This part holds the bristles of a floor robot's side brush. Datum: the brush's upright axis, heights above the floor in mm.
- Drive: a 5.2 square shaft end from height 9.9 down to 5.6, with a pilot hole for a 2.2 screw from below.
- The robot's underside is at height 10; the shaft's bearing tube ends at 10.2. Hair must be kept from that joint.
- Bristles: three bundles, 120° apart, glued in. Their roots are 5 × 1.9 and straight for 16; their tips sweep a radius of 70 on the floor.
- Nothing rigid beyond radius 30, where a floor sensor looks down, or below height 2.
- Torque up to 0.2 N m, perhaps all on one bundle.
- A wearing part, replaced by the owner; 200,000 a year.

A cheap, tough wearing part with fine detail: moulded ABS.

Three arms reach to radius 27, inside the sensor's limit. Each has a slot from below, 5.1 × 1.9 mm, in which a bundle is glued over its whole straight root. A jam on one arm gives 0.2 / 0.027 = 7.4 N at its tip, about 4 MPa where it leaves the disc.

In the middle a square socket takes the shaft, above a 1.6 mm floor that the screw clamps. Around it runs a moat, then a rim that rises to height 9.1. Hair has to pass the 0.9 mm between rim and underside, and then cross the moat, before it reaches the shaft.

The slots open downward, and socket and moat upward, so the mould needs no slides. It is fed at the tip of an arm.

The part in build123d (millimetres):

```python
"""Side hub."""

from build123d import *

THIN = 1.6
DRAFT = 0.6
SMALL_CLEAR_D = 2.4
TUFT_ROOT = (5, 1.9)
HUB_ARM_R = 27
HUB_Z = (4, 9.9)
SIDE_SQUARE = 5.2


def rect(x0, x1, y0, y1, r=0):
    with BuildSketch() as s:
        with Locations(((x0 + x1) / 2, (y0 + y1) / 2)):
            if r:
                RectangleRounded(abs(x1 - x0), abs(y1 - y0), r)
            else:
                Rectangle(abs(x1 - x0), abs(y1 - y0))
    return s.sketch


def pad(at, length, width, r=0, turn=0):
    """A rectangle about a point."""
    return Pos(*at) * Rot(Z=turn) * rect(-length / 2, length / 2, -width / 2, width / 2, r)


def discs(points, d):
    with BuildSketch() as s:
        with Locations(*points):
            Circle(d / 2)
    return s.sketch


def prisms(outlines, z0, z1, draft=DRAFT, on=Plane.XY, r=0):
    """Solids that have the outlines at z0 and draw in by the draft toward z1, where their edges are rounded with r."""
    faces = [f for s in (outlines if isinstance(outlines, list) else [outlines]) for f in s.faces()]
    faces = [f if f.normal_at().Z > 0 else -f for f in faces]
    rise = (0, 0, abs(z1 - z0))
    solids = [Solid.extrude_taper(f, rise, draft) if draft else Solid.extrude(f, rise) for f in faces]
    if r:
        solids = [s.fillet(r, max(s.faces(), key=lambda f: abs(f.center().Z)).edges()) for s in solids]
    return [on.offset(z0) * (s if (s.center().Z > 0) == (z1 > z0) else s.mirror(Plane.XY)) for s in solids]


def boss(outlines, z0, z1, draft=DRAFT, on=Plane.XY, r=0):
    """Feature: extrudes the sketches from z0 to z1, with draft; r rounds its end."""
    add(prisms(outlines, z0, z1, draft, on, r))


def pocket(outlines, z0, z1, draft=DRAFT, on=Plane.XY, r=0):
    """Feature: cuts the sketches from their mouth at z0 to their floor at z1, with draft; r rounds the floor's corners."""
    add(prisms(outlines, z0, z1, draft, on, r), mode=Mode.SUBTRACT)


def holes(points, d, z0, z1, on=Plane.XY):
    """Feature: plain cored holes."""
    pocket(discs(points, d), z0, z1, 0, on)


z0, z1 = HUB_Z
arms = [120 * k for k in range(3)]
with BuildPart() as p:
    boss(discs([(0, 0)], 20), z0, z0 + 2.4, 0)
    boss(discs([(0, 0)], 20), z0 + 2.4, z1 - 0.8, 20)
    boss([Rot(Z=a) * rect(8, HUB_ARM_R, -3.8, 3.8, 1) for a in arms], z0, z0 + TUFT_ROOT[1] + 2, 1)
    pocket(discs([(0, 0)], 15), z1, z0 + THIN)
    boss(discs([(0, 0)], 10), z0 + THIN, z1)
    pocket(pad((0, 0), SIDE_SQUARE + 0.15, SIDE_SQUARE + 0.15), z1, z0 + THIN)
    pocket([Rot(Z=a) * rect(11, HUB_ARM_R + 1, -TUFT_ROOT[0] / 2 - 0.05, TUFT_ROOT[0] / 2 + 0.05) for a in arms], z0, z0 + TUFT_ROOT[1], 0)
    holes([(0, 0)], SMALL_CLEAR_D, z0, z1)

result = p.part
```
